- Needed: 25 a year, to spread the load of two welded lugs into the side of a manipulator's head.
- The head's side is a 12 mm steel cheek. Datum is the boom pivot in it, x forward, y up. The cheek's rear edge is at x = −135, from y = −109 to 39.
- Two lug feet, each 10 mm thick, run from x = −135 to −35. They are centred at y = 12 and y = −42.
- The lugs' pin is at x = −135, 72 mm out from the cheek. It carries 84 kN in a stall, in a direction that swings 40° either side of x.
- Two stacked twin hose clamps, each 30 mm along x and 36 mm along y, must be held by one M6 screw at (−113, −80).
- Keep clear of the 30 mm pin at the datum and a 25 mm pin at (−49, −101).

At 40° the link pulls on the cheek with 84 × sin 40° = 54 kN square to its face, besides bending the lugs along it. Two narrow feet would put that into two lines of a 12 mm plate. A second 12 mm plate doubles the thickness under them and moves the load out to a longer weld.

It is laser-cut S355. It reaches 6 mm past the front of the feet and 14 mm above the upper one. Its top and bottom edges stay at least 8 and 9 mm inside the cheek's, which leaves room for the weld. The rear edge is flush with the cheek's, so a fillet has no ledge there, right under the lugs' pin, where the link lifts the plate hardest. So an 8 mm bevel at 45° is ground along that edge, on the side that lies on the cheek, and welded full.

The lower part runs down to y = −100, so it also carries the hose clamps and no separate pad is needed. The M6 hole is drilled and tapped after welding. The front lower corner is cut off at a slant, about 10 mm clear of the 25 mm pin.

CAD program (OpenSCAD, mm):

```openscad
// Head doubler.

$fn = 96;

CHEEK_T = 12;
HEAD_YAW = [-135, -35];
HEAD_DOUBLER = [[HEAD_YAW[0], 31], [HEAD_YAW[0], -100], [-85, -100], [-29, -58], [-29, 31]];  // under the link's lugs and a hose clamp
DOUBLER_BEVEL = 8;  // the rear edge is flush with the cheek's, and is welded to it in this bevel
CLAMP_SCREW = 6;
HEAD_CLAMP = [-113, -80];
eps = 1;

module rounded_polygon(points, radius) {
    offset(r = radius) offset(delta = -radius) polygon(points);
}

// An outline less round holes [x, y, d].
module pierced(holes) {
    difference() {
        children();
        for (h = holes)
            translate([h[0], h[1]]) circle(d = h[2]);
    }
}

thickness = CHEEK_T;
holes = [[HEAD_CLAMP[0], HEAD_CLAMP[1], CLAMP_SCREW]];

// z = 0 lies on the cheek
module bevel() {
    front = HEAD_DOUBLER[0][1];
    back = HEAD_DOUBLER[1][1];
    translate([HEAD_YAW[0], front + eps, 0])
        rotate([90, 0, 0])
            linear_extrude(front - back + 2 * eps)
                polygon([[-eps, -eps], [DOUBLER_BEVEL + eps, -eps], [-eps, DOUBLER_BEVEL + eps]]);
}

difference() {
    linear_extrude(thickness)
        pierced(holes) rounded_polygon(HEAD_DOUBLER, 3);
    bevel();
}
```
